Between two frames, the deck shell of our underwater vehicle needs a hold near its inner edge. Design the small support that reaches out from the main beam to it.

x runs outward from the vehicle's centreline, z up. The beam is welded aluminium 6061; its outer face is at x 78.35 and its top at z 542.5. A cable window in it reaches up to z 515. A deck rail lies on the beam and reaches out to x 84. The shell's inner face is an arc of radius 1,694 mm about x 0, z -1,136. The shell is held at x 145 by an M6 countersunk screw, 20 mm long, square to the arc; the shell takes 5.8 mm of that. Foam blocks ahead and behind lie against the beam and leave 16 mm between them.

Somebody will kneel on the deck: take 1,000 N down at the screw. Sea water, painted structure. Each vehicle has one on either side, so twenty a year.

A knee cut from 12.7 mm plate of 6061-T6, the beam's own alloy, welds straight to it and fits the 16 mm between the foam blocks with 1.6 mm to spare each side. That is too little for fillet welds beside it, and the rail lies on its root: with a square end it couldn't be welded properly. So the end is milled to a 45° bevel, 5.5 mm from each side, which leaves a land of 1.7 mm against the beam, and it is welded through; the weld is then dressed flush on top and to within 1 mm of the plate's sides. Laser cutting gives the arc on top for nothing, so the shell beds along the whole edge.

The underside is at z 520, 5 mm above the top of the cable window, which leaves 22.5 mm of height at the beam. There the kneeling load bends it by 1,000 N x 66.6 mm = 67 N m. With a section modulus of 12.7 x 22.5² / 6 = 1,070 mm3 that is 62 MPa, against roughly 110 that the alloy keeps beside a weld.

The plate ends at x 160, 15 mm past the screw. A notch up to x 85 clears the rail by 1 mm. The M6 thread is 16 mm deep for the 14 mm of screw that come through the shell, and is tapped in a jig after welding, when the plate has stopped moving.

The part in FreeCAD (millimetres):

```python
"""Deck knee."""

import math
import FreeCAD as App
import Part
from FreeCAD import Vector

DECK = 564
CROWN_R = 1700
WALL = 5.8
CHANNEL = 85
PLATE = 12.7
BEAM_X = 72
BEAM_OUT = BEAM_X + PLATE / 2
KNEE, KNEE_X, KNEE_FOOT, KNEE_BEVEL = 779, 160, 520, 5.5
SHELL_SCREW_X = 145  # on the deck
RAIL_T = 9.53
RAIL_TOP = 552
BEAM_TOP = RAIL_TOP - RAIL_T
PITCH = {3: 0.5, 4: 0.7, 5: 0.8, 6: 1, 8: 1.25, 10: 1.5, 12: 1.5, 20: 1.5, 24: 1.5}
AFT = Vector(0, 1, 0)


def tap(part, at, out, thread, depth, lead=0):
    """A blind thread, with the core hole below it."""
    core, floor = round(thread - PITCH[thread], 1), depth + 3 * PITCH[thread]
    top = at + out * lead
    part = part.cut(Part.makeCylinder(thread / 2, lead + depth, top, -out))
    part = part.cut(Part.makeCylinder(core / 2, lead + floor, top, -out))
    return part.cut(Part.makeCone(core / 2, 0, 0.3 * core, at - out * floor, -out))


def hull_point(x, y, inset=0):
    """A point under the deck's crown."""
    return Vector(x, y, DECK - CROWN_R + math.sqrt((CROWN_R - inset) ** 2 - x**2))


def make_rib(y):
    """The port half of a frame; the same piece turned round is the other half."""
    front = y - PLATE / 2
    first, middle, last = (hull_point(x, front, WALL) for x in (KNEE_X, (KNEE_X + CHANNEL) / 2, CHANNEL))
    crown = Part.Arc(first, middle, last).toShape()
    sides = Part.makePolygon([
        last,
        Vector(CHANNEL, front, BEAM_TOP),
        Vector(BEAM_OUT, front, BEAM_TOP),
        Vector(BEAM_OUT, front, KNEE_FOOT),
        Vector(KNEE_X, front, KNEE_FOOT),
        first,
    ])
    rib = Part.Face(Part.Wire([crown] + sides.Edges)).extrude(AFT * PLATE)

    bevelled = [e for e in rib.Edges
                if abs(e.CenterOfMass.x - BEAM_OUT) < 0.01 and abs(e.Length - (BEAM_TOP - KNEE_FOOT)) < 0.01]
    rib = rib.makeChamfer(KNEE_BEVEL, bevelled)  # welded through: the foam leaves no room for fillets

    turn = math.acos(SHELL_SCREW_X / CROWN_R)
    out = Vector(math.cos(turn), 0, math.sin(turn))
    return tap(rib, hull_point(SHELL_SCREW_X, y) - out * WALL, out, 6, 16, 2)


result = make_rib(KNEE)
Part.show(result)
```
